Design the body of a hand diaphragm valve that opens a gas line to a purge port. Datum: where flow axis (x) and valve axis (z, toward the knob) cross.

- Inlet: tube 6.35 outside, 3.1 bore, butt welded on the -x side. The welding head needs 6.5 mm of free tube on each side of the seam.
- Outlet: 1/4 inch male face seal on +x, 9/16-18 UNF, bead on 7.85. Tightening its plug must not twist the inlet tube.
- Plastic seat: 11.08 diameter, about 3.2 high, its shoulder sloping in to 10.3 between 2.3 and 3, underside at z = 26. It must stay put when gas flows up through its 7 mm bore.
- Two foils, 25.8 diameter, rest at z = 29, pinched from 23 to 23.8 diameter.
- Bonnet nut: M30 × 1, lower edge at z = 21, 10 kN.
- Inert gas at up to 17.2 bar, no burst at 52. 1,200 a year.

Purity and the welded inlet call for 316L. The body is turned and milled from flat bar, cross drilled and electropolished.

Gas enters by a 3.1 mm drilling and rises through a 7 mm one under the seat. It leaves by a 5 mm hole, 8.9 off the axis, which just fits the 5.25 mm wide trough round the seat. The wall between the two risers is 2.9 mm.

The seat presses into an 11 mm pocket inside a 0.75 mm wall. The top 0.7 mm of that wall is folded in over the seat's shoulder, which holds it without a wetted thread. The metal also stops a hand that shuts too hard.

The outlet fitting is cut from the same bar: bead, thread and a 15.9 mm hexagon. This saves a gland, a nut and a weld, and the hexagon takes a second spanner while the plug is tightened. The inlet stub stands 6.5 mm clear of the block for the welding head. Four #10-32 holes lie in the base.

The model, in build123d:

```python
"""Purge valve body."""

import math
from build123d import *

HALF = dict(thread=22.23, pitch=1.814, core=20.5, bore=10.2, bead=14.5, head=18.8, neck=15.2, tube=12.7,
            female_af=27, female_l=22.4, mouth=14.2, tapped=12, back_bore=15.5, collar=25.5, collar_l=3.5,
            male_af=23.8, male_l=21, hex_from=19, gasket=19.8, gasket_bore=11.2)
QUARTER = dict(thread=14.29, pitch=1.411, core=12.9, bore=4.6, bead=7.85, head=12.2, neck=8.9, tube=6.35,
               female_af=19.05, female_l=20.6, mouth=12.7, tapped=11, back_bore=9.1, collar=18, collar_l=2.6,
               male_af=15.9, male_l=17.3, hex_from=15.7, gasket=11.9, gasket_bore=5.6)
HEAD_L = 4.8
BEAD_H = 0.4
BEAD_R = 0.8
EDGE = 0.3  # broken edges
DRILL_POINT = 140
MOUNT_D = 4.83
MOUNT_CORE = 4.1
MOUNT_TAPPED = 6
MOUNT_DRILLED = 8.5
STUB = 6.5  # plain tube on each side of an orbital weld, for the head's clamps
PURGE_PORT_L = 25
RISER = dict(QUARTER, bore=3.1)  # heavy wall: it bears the hand's torque on the purge valve
PURGE_RISE = 7
V_SQUARE, V_CORNERS, V_BASE, V_BASE_D, V_BASE_EDGE, V_SHOULDER, V_HOLE_CIRCLE = 32, 39.5, -12.7, 31.5, 2, 9.5, 25.4
V_FOOT, V_FOOT_H = 28, 5  # only for a body with a 1/2 inch outlet; not used here
V_THREAD = 30
V_NECK_Z = 12
V_THREAD_Z = 15
V_TOP = 24
V_LIP_Z, V_LIP_D, V_ROOM_D, V_TROUGH_Z, V_BOSS_D = 22, 26, 23, 19, 12.5
V_BORE, V_OUT_D, V_OUT_X = 7, 5, 8.9
V_SEAT_D = 11
V_NOSE_D = 10.3
CRIMP_H = 0.7
V_END = V_SQUARE / 2 + STUB
PURGE_END = V_SQUARE / 2 + PURGE_PORT_L
PURGE_PORT = Location((PURGE_END, 0, -PURGE_RISE), (0, -90, 0))


def half_section(*corners):
    """Half section of a round piece, from (diameter, height) corners."""
    with BuildSketch(Plane.XZ) as section:
        Polygon(*[(d / 2, z) for d, z in corners], align=None)
    return section.sketch


def disc(d, z0, z1, mode=Mode.ADD):
    with Locations((0, 0, (z0 + z1) / 2)):
        Cylinder(d / 2, abs(z1 - z0), mode=mode)


def bore(d, z0, z1):
    disc(d, z0, z1, Mode.SUBTRACT)


def drill(d, depth, mouth, way):
    """A blind hole that ends in the drill's point."""
    point = d / 2 / math.tan(math.radians(DRILL_POINT / 2))
    section = Plane(mouth, z_dir=way) * half_section((0, 0), (d, 0), (d, depth), (0, depth + point))
    revolve(section, Axis(mouth, way), mode=Mode.SUBTRACT)


def rim(piece, d, z):
    """The round edge of diameter d at height z."""
    circles = piece.edges().filter_by(GeomType.CIRCLE)
    return [e for e in circles if abs(2 * e.radius - d) < 0.01 and (e.arc_center - Vector(0, 0, z)).length < 0.01]


def hexagon(af, z0, z1):
    """A spanner hexagon, its corners chamfered at 20 degrees."""
    face, corners = af - 0.4, af / math.cos(math.radians(30)) + 0.1
    drop = (corners - face) / 2 * math.tan(math.radians(20))
    with BuildPart() as prism:
        with BuildSketch(Plane.XY.offset(z0)):
            RegularPolygon(af / 2, 6, major_radius=False)
        extrude(amount=z1 - z0)
        revolve(half_section((0, z0), (face, z0), (corners, z0 + drop), (corners, z1 - drop), (face, z1), (0, z1)),
                Axis.Z, mode=Mode.INTERSECT)
    return prism.part


def base_holes(places):
    for place in places:
        drill(MOUNT_CORE, MOUNT_DRILLED, place, (0, 0, 1))
        with Locations(place):
            bore(MOUNT_D, 0, MOUNT_TAPPED)


def gland_head(size):
    with BuildPart() as head:
        with Locations((0, 0, BEAD_R)):
            Torus(size["bead"] / 2, BEAD_R)
        disc(size["head"], BEAD_H, HEAD_L)
        chamfer(rim(head, size["head"], BEAD_H), EDGE)
    return head.part


def male_nut(size):
    d, pitch, hex_from, end = size["thread"], size["pitch"], size["hex_from"], HEAD_L + size["male_l"]
    with BuildPart() as nut:
        add(hexagon(size["male_af"], hex_from, end))
        disc(size["core"] - 0.7, HEAD_L + pitch, hex_from)  # thread relief
        disc(d, HEAD_L, hex_from - 3)
        chamfer(rim(nut, d, HEAD_L), min(1.1, (d - size["head"]) / 2))
        bore(size["back_bore"], HEAD_L, end)
    return nut.part


def male_end():
    """The purge port, cut from the valve's own metal."""
    with BuildPart() as end:
        add(gland_head(QUARTER))
        bore(QUARTER["bore"], 0, HEAD_L)
        add(male_nut(dict(QUARTER, male_l=PURGE_PORT_L + 1 - HEAD_L, back_bore=QUARTER["bore"])))
    return end.part


PURGE_BODY = dict(inlet=RISER, outlet=QUARTER, rise=PURGE_RISE, end=PURGE_END, base=V_BASE - PURGE_RISE)


def valve_mounts(base):
    return [tuple(place.position + (0, 0, base)) for place in PolarLocations(V_HOLE_CIRCLE / 2, 4, 45)]


def valve_passages(inlet, outlet, rise, end):
    """(diameter, depth, mouth, way) of each drilling: the inlet rises through the seat, the outlet drains the trough."""
    feed, drain = min(inlet["bore"], V_BORE), min(outlet["bore"], V_BORE)
    flares = [(inlet["bore"], STUB + 1, (side * V_END, 0, -rise), (-side, 0, 0)) for side in (-1, 1) if inlet["bore"] > V_BORE]
    return [(V_BORE, V_TOP + rise + feed / 2 + 0.5, (0, 0, V_TOP), (0, 0, -1)),
            (V_OUT_D, V_TROUGH_Z + rise + 0.5, (V_OUT_X, 0, V_TROUGH_Z), (0, 0, -1)),
            (feed, V_END - 1, (-V_END, 0, -rise), (1, 0, 0)), (drain, end - V_OUT_X + 1, (end, 0, -rise), (-1, 0, 0)), *flares]


def valve_body(inlet, outlet, rise, end, base):
    """As machined, before the seat is fitted. Its flow axis lies at z = -rise, and its outlet ends at x = end."""
    neck, mounts = V_NECK_Z - rise, valve_mounts(base)
    with BuildPart() as body:
        revolve(half_section((0, base), (V_BASE_D, base), (V_CORNERS, base + V_BASE_EDGE), (V_CORNERS, V_SHOULDER - rise),
                             (V_BASE_D, neck), (0, neck)), Axis.Z)
        Box(V_SQUARE, V_SQUARE, 2 * V_TOP, mode=Mode.INTERSECT)
        disc(V_BASE_D, 0, V_NECK_Z)
        disc(V_THREAD - 1.6, V_NECK_Z, V_THREAD_Z)  # thread relief
        disc(V_THREAD, V_THREAD_Z, V_TOP)
        chamfer(rim(body, V_THREAD, V_TOP), 0.7)
        bore(V_LIP_D + 0.1, V_LIP_Z, V_TOP)
        bore(V_ROOM_D, V_TROUGH_Z, V_LIP_Z)
        disc(V_BOSS_D, V_TROUGH_Z, V_LIP_Z)  # the wall round the seat, which stops a hand that shuts too hard
        bore(V_SEAT_D, V_TROUGH_Z, V_LIP_Z)
        with Locations(Location((0, 0, -rise), (0, 90, 0))):  # weld stubs
            disc(inlet["tube"], -V_END, V_END if outlet is HALF else 0)
        if outlet is HALF:
            with BuildSketch(Plane.XY.offset(base)):
                Circle(V_CORNERS)
                Rectangle(V_FOOT, V_FOOT, mode=Mode.SUBTRACT)
            extrude(amount=V_FOOT_H, mode=Mode.SUBTRACT)
        else:
            add(PURGE_PORT * male_end())
        for passage in valve_passages(inlet, outlet, rise, end):
            drill(*passage)
        base_holes(mounts)
    return body.part


blank = valve_body(**PURGE_BODY)

root, fold = V_LIP_Z - CRIMP_H, V_SEAT_D - V_NOSE_D
with BuildPart() as body:
    add(blank)
    bore(V_BOSS_D + 1, root, V_LIP_Z)
    revolve(half_section((V_SEAT_D, root), (V_BOSS_D, root), (V_BOSS_D - fold, V_LIP_Z), (V_NOSE_D, V_LIP_Z)), Axis.Z)

result = body.part
```
